A small control board sits close to a two-stroke engine's ignition on a drone. It needs a cover against rain, oil and electrical noise, 100 a year.

Datum: the face of the metal plate that carries the board, at the board's middle; x across, y up, mm.
- Board: 72 × 43, its top 5.6 above the plate, with components up to 8 tall on it.
- Plate: 54 high. M3 screws come through it from behind at (±43, ±22).
- Room: the ignition unit begins 18 above the plate. Two hangers lie on the plate from x = ±49 outward, above y = 14.
- Four sealed connectors with M10 × 1 threads and 13 mm collars, 8 above the plate: three leave downward at x = -18, 0 and 18, one upward at x = 0. The plug at x = 18 is screwed on and off by hand when a power unit is changed.
- Strong vibration; the joint to the plate is sealed with liquid gasket.

Noise rules out a plain plastic cover, and the connectors need real threads, so I mill the box from solid 6061-T6. Folded sheet would leave open corners and nothing to thread.

It is 96 × 54 mm and 16 mm deep, 2 mm short of the ignition unit. The roof is 1.5 mm thick, which leaves 14.5 mm inside and 8.9 mm over the board.

The wall thickness goes where it is used. The upper and lower walls are 4 mm, four full turns of the M10 × 1 thread. The end walls carry nothing and are 1.5 mm. The room inside narrows toward its corners, and the metal left there takes four blind M3 threads, 8 mm deep, so the screws from behind never open into the box.

Inside corners have a 5 mm radius, so one stout cutter clears the whole room from the open side. The open rim lies flat on the plate for the gasket, and the box is anodised black. Anodising insulates, though, and so does the gasket: finished black all over, the box would have no sure contact with the plate and couldn't be relied on to keep the ignition's noise out. So the rim and the four M3 threads are masked before anodising, and the screws join bare metal to the plate. The gasket then covers the bare rim against rain.

The model, in build123d:

```python
"""Board box. Bedded on the plate in liquid gasket, it shuts the control board in against rain, oil and the ignition's noise.
z = 0 is the back of the 2 mm plate; the face that carries the board, where the box starts, is at z = 2."""

from build123d import *

PITCH = {3: 0.5, 4: 0.7, 5: 0.8, 6: 1, 8: 1.25}
SHEET = 2
BOX, BOX_ROOM, BOX_FLOOR, BOX_SCREWS_AT = (96, 54, 16), [(46.5, 15), (36, 23)], 1.5, [(x, y) for x in (-43, 43) for y in (-22, 22)]
MODULE_PLUGS = {"loom": (18, -1), "controller": (0, -1), "servo": (-18, -1), "engine": (0, 1)}  # across; lower or upper wall of the box
CONNECTOR = (10, 13, 22)
UP = (0, 0, 1)
DOWN = (0, 0, -1)
STANDING = (Align.CENTER, Align.CENTER, Align.MIN)


def seat(point, way=UP):
    """Where a screw's head bears; z points out of the head."""
    return Location(Plane(point, z_dir=way))


def seats(points, level, way=UP):
    return [seat((x, y, level), way) for x, y in points]


def both_sides(half):
    """A symmetric outline from its half at positive x."""
    return [*half, *[(-x, y) for x, y in reversed(half) if x]]


def outline(points, plane=Plane.XY, radius=0):
    """A polygon on a plane, facing along its normal."""
    area = sum(a[0] * b[1] - b[0] * a[1] for a, b in zip(points, [*points[1:], points[0]]))
    with BuildSketch(plane) as sketch:
        Polygon(*(points if area > 0 else points[::-1]), align=None)
        if radius:
            fillet(sketch.vertices(), radius)
    return sketch.sketch


def rod(places, d, start, end, mode=Mode.ADD):
    """A cylinder along each place's z."""
    with Locations(*[place * Pos(0, 0, min(start, end)) for place in places]):
        Cylinder(d / 2, abs(end - start), align=STANDING, mode=mode)


def bore(places, d, depth, start=0):
    """A hole under each seat."""
    rod(places, d, -start, -start - depth, Mode.SUBTRACT)


def tapped(places, d, depth, start=0):
    """A blind thread, drilled two pitches deeper."""
    bore(places, d - PITCH[d], depth + 2 * PITCH[d], start)
    bore(places, d, depth, start)


BOX_SEATS, BOX_THREAD = seats(BOX_SCREWS_AT, 0, DOWN), (3, 8)
CONNECTOR_SEATS = {name: seat((x, side * BOX[1] / 2, SHEET + BOX[2] / 2), (0, side, 0)) for name, (x, side) in MODULE_PLUGS.items()}


def box_room(level=0):
    return outline(both_sides([*[(x, -y) for x, y in BOX_ROOM[::-1]], *BOX_ROOM]), Plane.XY.offset(level), 5)


# Anodised black, with the rim and the four M3 threads masked: the screws join bare metal to the plate
with BuildPart() as box:
    with BuildSketch(Plane.XY.offset(SHEET)):
        RectangleRounded(*BOX[:2], 4)
    extrude(amount=BOX[2])
    extrude(box_room(SHEET), BOX[2] - BOX_FLOOR, mode=Mode.SUBTRACT)
    tapped(BOX_SEATS, *BOX_THREAD, SHEET)
    bore(CONNECTOR_SEATS.values(), CONNECTOR[0], BOX[1] / 2 - BOX_ROOM[1][1])

result = box.part
```
